A connector's latch needs a slide that can close only when the header is fully home, and that then stops the latch from rocking open. Measured back from the mating face and up from the tab row, the slide runs in a latch track 4.3 mm wide, from 5.25 to 6.7 mm up, with a crossbar whose rear face is 11.7 mm back and whose top is 5.25 mm up, rising to 5.65 mm at its front edge, 9.95 mm back; at full mating a header stub rises behind it to 5.35 mm. The track's sides have pairs of notches 0.45 mm deep and 2.85 mm apart, the first 17.5 mm back and square-ended, a bridge over the track has its rear face 21.3 mm back, and a fixed post 1.8 mm wide stands 4.45 mm up, 22.4 to 24.3 mm back; the slide needs 10 to 30 N to move, must refuse 40 N when unmated, serves as the latch's thumb pad, and sees -40 to 125 °C, with 2,000,000 made a year. Behind the crossbar the track's floor has a slot 2.3 mm wide, and the lips over the track stand 3.2 mm apart. The latch is 6.6 mm wide outside and its top is 7.35 mm up; wings on the bridge, 5.1 mm across, reach 7.8 mm up.

The slide is injection moulded in PBT with 30% glass, which is springy enough for its tongue and arms and swells little in the track. All faces draw up or down, so the tool needs no slides.

A tongue 1.6 mm wide ends in a hook 0.8 mm deep. Unmated, its square face overlaps the crossbar by 0.5 mm, so 40 N bears with 40 / (1.6 x 0.5) = 50 MPa. The stub lifts the hook 0.85 mm, enough to clear the crossbar's rear face; the hook's sloped toe then rides up to the front edge, which lifts it 5.65 - 4.5 = 1.15 mm in all. The tongue thickens from 0.85 to 1.2 mm at the hook, which takes the push.

Two tapered arms carry 0.5 mm teeth for the notches. A centre block meets the bridge after 2.85 mm and ends the travel. By then a heel under the pad has moved over the post, 0.05 mm above it, and the latch can't rock.

The pad is 10.3 x 4 mm, wide enough for a thumb.

CAD program (FreeCAD, mm):

```python
"""CPA. Thumb pad with cheeks, a heel that blocks the latch when closed, hooked tongue and two detent arms."""

import FreeCAD as App
import Part
from FreeCAD import Vector
from math import radians, sqrt, tan

CPA_TRAVEL = 2.85
PLAY = 0.1
EDGE = 0.2
FINE_EDGE = 0.15
FAR = 12  # clear of every piece
DETENT_W = 0.3  # the crest of a detent tooth; a detent is (height, closing ramp, opening ramp)
ANVIL_X, ANVIL_W, ANVIL_TOP = (-22.4, -24.3), 1.8, 4.45  # the fixed post, which carries the closed slide's heel
LATCH_Z = (4.45, 7.35)
FLOOR = 5.25
BAR_END = -11.7
TRACK_W, TRACK_TOP, CATCH_X = 4.3, 6.7, -17.5
BRIDGE_X = (-21.3, -20.1)
THUMB_X, THUMB_W, THUMB_H, THUMB_R, THUMB_EDGE = (-27, -26), 10.3, 4, (1.4, 0.5), 0.25
CHEEK_END, CHEEK_Y, CHEEK_TOP, CHEEK_R = -21.4, (3.4, 4.5), (8.7, 7.9), (1, 1.5)
OPENING_W, OPENING_X, BLOCK_W, BLOCK_WALL = 5.5, -25.3, 3, 0.65
TONGUE_W = 1.6
TONGUE_T = (0.85, 1.2)
TONGUE_X = (-11.1, -22.5)
TONGUE_TAPER = 2.5
HOOK_L, HOOK_DEEP, HOOK_RAMP, HOOK_TOE = 0.6, 0.8, 0.4, 0.25  # the stub lifts it 0.85, its square face needs 0.5
HEEL_LEAD = (0.5, 0.25)  # rides up onto the fixed post
ARM_W = (0.85, 0.6)
BARB = (0.5, 43, 57)
SLIDE_Z = (FLOOR + PLAY / 2, TRACK_TOP - PLAY)
ARM_Y = TRACK_W / 2 - PLAY

X, Y, Z = Vector(1, 0, 0), Vector(0, 1, 0), Vector(0, 0, 1)
ANYWHERE = (-100, 100)


def box(x, width, z):
    """A box over the x and z spans, centred across y."""
    return Part.makeBox(x[1] - x[0], width, z[1] - z[0], Vector(x[0], -width / 2, z[0]))


def prism(points, direction):
    """The closed outline through the points, extruded."""
    return Part.Face(Part.makePolygon(points + points[:1])).extrude(direction)


def slab(points, width):
    """A side profile of (x, z) points, centred across y."""
    return prism([Vector(x, -width / 2, z) for x, z in points], Y * width)


def edges_in(shape, along=None, x=ANYWHERE, y=ANYWHERE, z=ANYWHERE):
    """The edges with both ends in the x, y and z spans, only those along the given axis if there is one."""
    tol = 0.001
    span = App.BoundBox(x[0] - tol, y[0] - tol, z[0] - tol, x[1] + tol, y[1] + tol, z[1] + tol)
    found = []
    for edge in shape.Edges:
        ends = [v.Point for v in edge.Vertexes]
        if not all(span.isInside(p) for p in ends):
            continue
        if along is None or (ends[-1] - ends[0]).cross(along).Length < 1e-6:
            found.append(edge)
    return found


def cheek_section(x, z):
    r = CHEEK_R[0]
    mid = r * (1 - sqrt(0.5))
    p = [
        Vector(x, py, pz)
        for py, pz in [
            (-outer, 0),
            (outer, 0),
            (outer, z - r),
            (outer - mid, z - mid),
            (outer - r, z),
            (r - outer, z),
            (mid - outer, z - mid),
            (-outer, z - r),
        ]
    ]
    curves = [
        Part.LineSegment(p[0], p[1]),
        Part.LineSegment(p[1], p[2]),
        Part.Arc(p[2], p[3], p[4]),
        Part.LineSegment(p[4], p[5]),
        Part.Arc(p[5], p[6], p[7]),
        Part.LineSegment(p[7], p[0]),
    ]
    return Part.Wire([c.toShape() for c in curves])


(back, face), (low, top), (inner, outer), (tip, root) = THUMB_X, SLIDE_Z, CHEEK_Y, TONGUE_X
block_end, hook = BRIDGE_X[0] - CPA_TRAVEL, BAR_END - PLAY / 2
(slim, stout), sole, toe, heel = (low + t for t in TONGUE_T), low - HOOK_DEEP, ANVIL_X[1] - 2 * EDGE, ANVIL_TOP + PLAY / 2

tongue = slab(
    [
        (root, low),
        (root, top),
        (root + TONGUE_TAPER, slim),
        ((root + hook) / 2, slim),
        (hook - 3 * HOOK_L, stout),
        (hook - HOOK_L / 2, stout),
        (tip, slim),
        (tip, low),
        (hook, low),
        (hook, sole + HOOK_TOE),
        (hook - HOOK_TOE, sole),
        (hook - HOOK_L, sole),
        (hook - HOOK_L - HOOK_RAMP, low),
    ],
    TONGUE_W,
)
tongue = tongue.makeFillet(EDGE, edges_in(tongue, Y, x=(tip, tip)))

# A detent tooth on the arm: square behind, ramped the way its slide closes
slot = (ARM_Y - ARM_W[0] - TONGUE_W / 2) / 2.1
high, closing, _ = BARB
barb_end = CATCH_X + DETENT_W + high / tan(radians(closing))
arm_profile = [
    (OPENING_X, 0),
    (root, 0),
    (root, TONGUE_W / 2),
    (root - EDGE, TONGUE_W / 2),
    (root - EDGE, ARM_Y - ARM_W[0]),
    (barb_end, ARM_Y - ARM_W[1]),
    (barb_end, ARM_Y),
    (CATCH_X + DETENT_W, ARM_Y + high),
    (CATCH_X, ARM_Y + high),
    (CATCH_X, ARM_Y),
    (OPENING_X, ARM_Y),
]
arm = prism([Vector(x, y, low) for x, y in arm_profile], Z * (top - low))
arm = arm.makeFillet(PLAY / 2, edges_in(arm, Z, x=(CATCH_X, CATCH_X), y=(ARM_Y + high, FAR)))
arm = arm.makeFillet(slot, edges_in(arm, Z, x=(root - EDGE, root - EDGE), y=(0, ARM_Y)))

cheeks = Part.makeLoft(
    [cheek_section(face, CHEEK_TOP[0]), cheek_section(CHEEK_END, CHEEK_TOP[1])], True, True
)
envelope = box((back, CHEEK_END), 2 * FAR, (low, FAR))
envelope = envelope.makeFillet(CHEEK_R[1], edges_in(envelope, Y, x=(CHEEK_END, CHEEK_END), z=(low, low)))
cheeks = cheeks.common(envelope)
# the front rim runs on tangentially along the underside of both cheeks
cheeks = cheeks.makeFillet(EDGE, edges_in(cheeks, Y, x=(CHEEK_END, CHEEK_END), z=(CHEEK_TOP[1], FAR)))
cheeks = cheeks.cut(box((face, CHEEK_END), 2 * inner, (0, LATCH_Z[1] + PLAY)))
opening = box((OPENING_X, 0), OPENING_W, (0, FAR))
cheeks = cheeks.cut(opening.makeFillet(EDGE, edges_in(opening, Z)))
# the upper rim of the opening
cheeks = cheeks.makeFillet(
    FINE_EDGE,
    edges_in(
        cheeks,
        x=(OPENING_X, CHEEK_END),
        y=(-OPENING_W / 2, OPENING_W / 2),
        z=(LATCH_Z[1] + EDGE, FAR),
    ),
)

block = box((face, block_end), BLOCK_W, (low, FAR))
block = block.makeFillet(1.5 * EDGE, edges_in(block, Z, x=(block_end, block_end)))
block = block.common(
    slab([(face, 0), (CHEEK_END, 0), (CHEEK_END, CHEEK_TOP[1]), (face, CHEEK_TOP[0])], 2 * FAR)
)
# the top front edge runs on tangentially along both sides
block = block.makeFillet(FINE_EDGE, edges_in(block, Y, x=(block_end, block_end), z=(CHEEK_TOP[1], FAR)))

thumb = box(THUMB_X, THUMB_W, (low, low + THUMB_H))
thumb = thumb.makeFillet(THUMB_R[1], edges_in(thumb, X, z=(low, low)))
thumb = thumb.makeFillet(THUMB_R[0], edges_in(thumb, X, z=(low + THUMB_H, FAR)))
thumb = thumb.makeFillet(THUMB_EDGE, edges_in(thumb, x=(back, back)) + edges_in(thumb, x=(face, face)))

pocket = box((face, block_end - BLOCK_WALL), BLOCK_W - 2 * BLOCK_WALL, (top, FAR))
pocket = pocket.makeFillet(EDGE, edges_in(pocket, Z))

heel_pad = slab(
    [
        (back + THUMB_EDGE, low),
        (back + THUMB_EDGE, heel),
        (toe - HEEL_LEAD[0], heel),
        (toe, heel + HEEL_LEAD[1]),
        (toe, low),
    ],
    ANVIL_W,
)
heel_pad = heel_pad.makeFillet(
    EDGE, edges_in(heel_pad, Y, x=(back, back + THUMB_EDGE), z=(heel, heel))
)

result = (
    thumb.fuse(cheeks)
    .fuse(block)
    .fuse(box((sum(THUMB_X) / 2, face), 2 * (outer - EDGE), SLIDE_Z))
    .fuse(tongue)
    .fuse(arm)
    .fuse(arm.mirror(Vector(0, 0, 0), Y))
    .cut(pocket)
    .fuse(heel_pad)
    .removeSplitter()
)
Part.show(result)
```
